- Plain bearing for the drive wheel of a tabletop robot. It must carry the overhung wheel and keep the axle from coming out with it.
- Datum: outer face of the box wall, positive outward.
- Wall: PVC, 3 thick, 18 mm hole; the bush goes in from outside.
- Axle: 11.9 mm journal from −2.1 to 11.2, then 8 mm diameter out to the wheel hub.
- Wheel hub: 16 mm diameter, its face at 15, turning.
- A gearbox lies flat against the wall's inner face, so nothing may project there.
- Load: up to 46 N across the axle at 34 when a hand leans on the robot, about 3 N in normal running. 300 rpm at most, greased.
- The axle goes in from the gearbox side.
- 20 a year, indoors.

The wheel's load acts well outside the wall, so the bearing needs length more than diameter. I let it grow outward to 14 mm, which leaves 1 mm to the turning hub.

A 12 mm bore runs in from the wall side and stops at a lip 2.5 mm thick with an 8.5 mm hole. The thin part of the axle passes; the journal doesn't, and has 0.3 mm of end play. That retains the axle without a clip.

At 46 N the journal presses on the outer end with 46 × 36.1/13.3 = 125 N. At the root of the 16 mm nose this is 125 × 8.2/275 = 3.7 MPa, so ABS is ample, and it glues well to the wall. A 26 mm flange, 3 mm thick, spreads the moment over the sheet, and a 17.9 mm spigot centres it.

All of it is round, so it is turned from bar.

CAD program (CadQuery, mm):

```python
"""Axle bush. Its flange lies on the wall at z = 0."""

import cadquery as cq

SHEET = 3
BOX_W = 122
SIDE = BOX_W / 2
LEAD_IN = 0.5
TRACK = 190
HUB_D = 16
HUB_BACK = 19
BUSH_D, BUSH_T, BUSH_SEAT, BUSH_BORE, BUSH_PLAY = 26, 3, 18, 12, 0.1  # a greased plain bearing
BUSH_OUT = TRACK / 2 - HUB_BACK - SIDE - 1  # its nose ends 1 short of the turning hub, and takes the wheel's overhang off the motor's shaft
BUSH_LIP = 2.5
LIP_BORE = 8.5

bush = (
    cq.Workplane("XY")
    .circle(BUSH_D / 2)
    .extrude(BUSH_T)
    .union(cq.Workplane("XY").circle(HUB_D / 2).extrude(BUSH_OUT))
    .union(cq.Workplane("XY").circle((BUSH_SEAT - BUSH_PLAY) / 2).extrude(-SHEET))
    .faces("<Z or >Z")
    .edges()
    .chamfer(LEAD_IN)
    .faces("<Z")
    .workplane(origin=(0, 0, -SHEET))
    .cskHole(BUSH_BORE, BUSH_BORE + 2 * LEAD_IN, 90, depth=SHEET + BUSH_OUT - BUSH_LIP)
    .faces("<Z")
    .workplane(origin=(0, 0, -SHEET))
    .hole(LIP_BORE)
)

result = bush
```
